The body of a 20 kg grid converter slides into a 19-inch rack on side shelves, in room 450 mm wide and 86 mm high, and meets M6 threads in the rails 465.1 mm apart, 21 and 65.5 mm above its underside. Measured from the centre line and the rails' face, M3 board screws stand at x = -136 and 125, 104 and 356 mm back, and at x = -180 and 81, 666 mm back; the lid's side flanges have M3 threads 118 and 658 mm back, 74 mm up. The rear, 698 mm back, passes 150 m³/h of air, two busbars round x = 171, 20.5 mm up, a data socket at x = 118 and a 30 x 32 mm mains terminal at x = -170, both from 16 mm up; the terminal enters 4 mm high, no finger may follow, and 480 are needed yearly. Round the busbars, inside the rear wall, sits a 62 x 39 mm insulating bushing, held by an M3 screw at x = 171, 40.5 mm up. The busbars' ends stand 22 mm out behind the wall, under a plastic guard that is screwed to the unit below.

The case must carry 20 kg on its edges, locate a board and let air, bars and plugs out at the rear. It is punched and folded from 1.5 mm galvanised steel, which needs no paint indoors and leaves bare metal for earthing.

- **One blank:** floor, sides, rack ears and rear wall are a single piece, so no bracket has to be aligned. Ears and rear tabs start 12 mm up, clear of the floor's bends.
- **Rear corners:** tabs reach 50 mm round the outside of the sides, with 0.2 mm of play. The lid's rear screws pass through them, so they need no screws of their own. A 16 mm lip along the top supports the lid.
- **Board:** six M3 collars drawn up from the floor give more thread than the sheet alone.
- **Air:** sixty slots of 5 x 24 mm open 7,200 mm², so 0.042 m³/s leaves at 5.8 m/s. A finger cannot pass 5 mm.
- **Terminal window:** 37 mm high, so that the 32 mm terminal can enter raised by 4 mm.
- **Bar window:** 51 x 18 mm keeps the steel 6.5 mm from the bars, but would admit a finger. The bushing closes it from inside and leaves 3 mm beside each bar, but does not cover their ends outside, so both it and the guard must be in place before the bars are live.

CAD program (FreeCAD, mm):

```python
"""Converter tray. Floor, sides, ears and rear wall are one blank. The lid's rear screws also hold the rear wall's tabs on the sides.
y counts from 2 mm in front of the rails' face, z from the underside."""

import math
import FreeCAD as App
import Part
from FreeCAD import Vector

FRAME_T = 2
CASE_T = 1.5
CLEAR = {3: 3.4, 4: 4.5, 5: 5.5, 6: 6.6, 8: 9}
COLLAR_H = {3: 1.3, 5: 2}
PANEL_W = 482.6
RACK_HOLE_X = 232.55
PANEL_HOLES = {2: (22.225, 66.675), 3: (38.1, 95.25), 4: (38.1, 139.7), 5: (38.1, 184.15), 7: (38.1, 273.05), 8: (38.1, 317.5)}
SHELF = 1.2  # top of a support angle above its unit's lower edge
RACK_SLOT = 10, 7
CASE_W, TESTER_H = 428, 130
CASE_D, CONVERTER_H, CONVERTER_FRONT = 700, 84, 14
CASE_IN = CASE_W - 2 * CASE_T
LID_LIP = 16
END_CORNER = 4.5
EAR_LEG = 28
LID_SCREW_YS = {TESTER_H: (180, 540), CONVERTER_H: (120, 660)}
LID_SCREW_DROP = 10
REAR_TAB, REAR_TAB_X, TAB_RISE = 50, CASE_W / 2 + 0.2 + CASE_T, 12  # the converter's rear wall reaches round its sides; tabs and ears start clear of the floor's bends
EXHAUST_W, EXHAUST_PITCH, EXHAUST_WEB = 5, 8, 4
CONVERTER_EXHAUST = 24, 30, 2, (-24, 48)  # a field of upright slots: high, columns, rows, middle
FILM_T = 0.5
BEARER_H = 12
BOARD_T = 2
BOARD_Z = CASE_T + FILM_T + BEARER_H
BOARD_TOP = BOARD_Z + BOARD_T
BOARD_Y = 96
CHANNEL_XS = tuple(-166 + 87 * k for k in range(4))
BEARER_YS = (10, 262)
CARRIER_Y = 572
BEARER_SCREW_X, CARRIER_SCREW_X = 30, -14  # the last holds a board next to its power terminal
TERMINAL = (30, 28, 32)
MAINS_TERMINAL_X, CONVERTER_PORT_X, STAGE_LIFT = -170, 118, 4
LINK_PORT = (23, 17, 15)
BAR_T = 5
BAR_XS = (158, 184)
BAR_SEAT = 2
BAR_Z = BOARD_TOP + BAR_SEAT
BUSHING_X = sum(BAR_XS) / 2
BUSHING_Z = BAR_Z + BAR_T / 2
BUSHING_SCREW = 20
BUSHING_WINDOW = (51, 18)
X, Y, Z = Vector(1, 0, 0), Vector(0, 1, 0), Vector(0, 0, 1)


def grid(nu, nv, du, dv, at=(0, 0)):
    return [(at[0] + (i - (nu - 1) / 2) * du, at[1] + (k - (nv - 1) / 2) * dv) for i in range(nu) for k in range(nv)]


def outline(corners):
    """A face with (point, radius) corners; only square corners are rounded."""
    bends = []
    for i, (p, r) in enumerate(corners):
        a = (corners[i - 1][0] - p).normalize()
        b = (corners[(i + 1) % len(corners)][0] - p).normalize()
        bends.append((p + a * r, p + (a + b) * (r * (1 - math.sqrt(0.5))), p + b * r))
    edges = []
    for (_, r), (start, middle, end), following in zip(corners, bends, bends[1:] + bends[:1]):
        if r:
            edges.append(Part.Arc(start, middle, end).toShape())
        edges.append(Part.LineSegment(end, following[0]).toShape())
    return Part.Face(Part.Wire(edges))


def folded(t, along, *corners):
    """Sheet that lies to the left of the corners, seen against its length; square bends to the left with inner radius t."""
    points = [Vector(*c) for c in corners]
    normal = Vector(along).normalize()
    lefts = [normal.cross((b - a).normalize()) for a, b in zip(points, points[1:])]
    near, far = [], []
    for p, before, after in zip(points, lefts[:1] + lefts, lefts + lefts[-1:]):
        q = p + (before + after) * (t / (1 + before.dot(after)))
        bent = before.dot(after) < 0.5
        near.append((p, 2 * t if bent else 0))
        far.append((q, t if bent else 0))
    return outline(near + far[::-1]).extrude(along)


def rack_slot(x, z):
    long, wide = RACK_SLOT
    r, u = wide / 2, (long - wide) / 2
    edges = [
        Part.LineSegment(Vector(x - u, 0, z + r), Vector(x + u, 0, z + r)).toShape(),
        Part.Arc(Vector(x + u, 0, z + r), Vector(x + u + r, 0, z), Vector(x + u, 0, z - r)).toShape(),
        Part.LineSegment(Vector(x + u, 0, z - r), Vector(x - u, 0, z - r)).toShape(),
        Part.Arc(Vector(x - u, 0, z - r), Vector(x - u - r, 0, z), Vector(x - u, 0, z + r)).toShape(),
    ]
    return Part.Face(Part.Wire(edges)).extrude(Y * FRAME_T)


def rear_window(x, z, wide, high):
    """Cutter through the rear wall, centred on (x, z)"""
    return Part.makeBox(wide, CASE_T, high, Vector(x - wide / 2, CASE_D - CASE_T, z - high / 2))


BOARD_HOLES = [(BEARER_SCREW_X, y) for y in BEARER_YS] + [(CARRIER_SCREW_X, CARRIER_Y)]
CONVERTER_SCREWS = [(x + u, v) for x in (CHANNEL_XS[0], CHANNEL_XS[-1]) for u, v in BOARD_HOLES]

half, lip, ear = CASE_IN / 2 - END_CORNER, CONVERTER_H - CASE_T, FRAME_T - CASE_T
bend = 2 * CASE_T
long = CASE_D - CONVERTER_FRONT - 4 * CASE_T
front = CONVERTER_FRONT + 2 * CASE_T
back = front + long

# Floor, sides, ears and rear wall
floor = Part.makeBox(CASE_W - 2 * bend, long, CASE_T, Vector(-CASE_W / 2 + bend, front, 0))
flanks = [
    folded(CASE_T, Z * (CONVERTER_H - TAB_RISE),
           (CASE_IN / 2, CONVERTER_FRONT + EAR_LEG, TAB_RISE), (CASE_IN / 2, ear, TAB_RISE), (PANEL_W / 2, ear, TAB_RISE)),
    folded(CASE_T, Z * (lip - 2 * CASE_T - TAB_RISE),
           (REAR_TAB_X, CASE_D - REAR_TAB, TAB_RISE), (REAR_TAB_X, CASE_D, TAB_RISE), (half, CASE_D, TAB_RISE)),
    folded(CASE_T, Y * -long,
           (CASE_W / 2 - 2 * bend, back, 0), (CASE_W / 2, back, 0), (CASE_W / 2, back, CONVERTER_H)),
]
flanks += [s.mirror(Vector(0, 0, 0), X) for s in flanks]
rear = folded(CASE_T, X * (2 * half),
              (-half, CASE_D - 2 * END_CORNER, 0), (-half, CASE_D, 0), (-half, CASE_D, lip), (-half, CASE_D - LID_LIP, lip))

# Threads in collars that are drawn out of the sheet's back
collars, cutters = [], []
for x, y in CONVERTER_SCREWS:
    collars.append(Part.makeCylinder((3 + CASE_T) / 2, COLLAR_H[3], Vector(x, BOARD_Y + y, CASE_T)))
    cutters.append(Part.makeCylinder(3 / 2, CASE_T + COLLAR_H[3], Vector(x, BOARD_Y + y, 0)))

tray = floor.multiFuse(flanks + [rear] + collars).removeSplitter()

for y in LID_SCREW_YS[CONVERTER_H]:
    cutters.append(Part.makeCylinder(CLEAR[3] / 2, 2 * CASE_W, Vector(-CASE_W, y, CONVERTER_H - LID_SCREW_DROP), X))
for x in (-RACK_HOLE_X, RACK_HOLE_X):
    for z in PANEL_HOLES[2]:
        cutters.append(rack_slot(x, z - SHELF))

# For the boards' plugs, the bars and the air, in the rear wall
for x, wide, tall in [(MAINS_TERMINAL_X, TERMINAL[0] + 1, TERMINAL[2] + 1 + STAGE_LIFT), (CONVERTER_PORT_X, *LINK_PORT[1:])]:
    cutters.append(rear_window(x, BOARD_TOP + tall / 2 - 0.5, wide, tall))
cutters.append(rear_window(BUSHING_X, BUSHING_Z, *BUSHING_WINDOW))
cutters.append(Part.makeCylinder(CLEAR[3] / 2, CASE_T, Vector(BUSHING_X, CASE_D - CASE_T, BUSHING_Z + BUSHING_SCREW), Y))
high, columns, rows, middle = CONVERTER_EXHAUST
for x, z in grid(columns, rows, EXHAUST_PITCH, high + EXHAUST_WEB, middle):
    cutters.append(rear_window(x, z, EXHAUST_W, high))

result = tray.cut(cutters).removeSplitter()
Part.show(result)
```
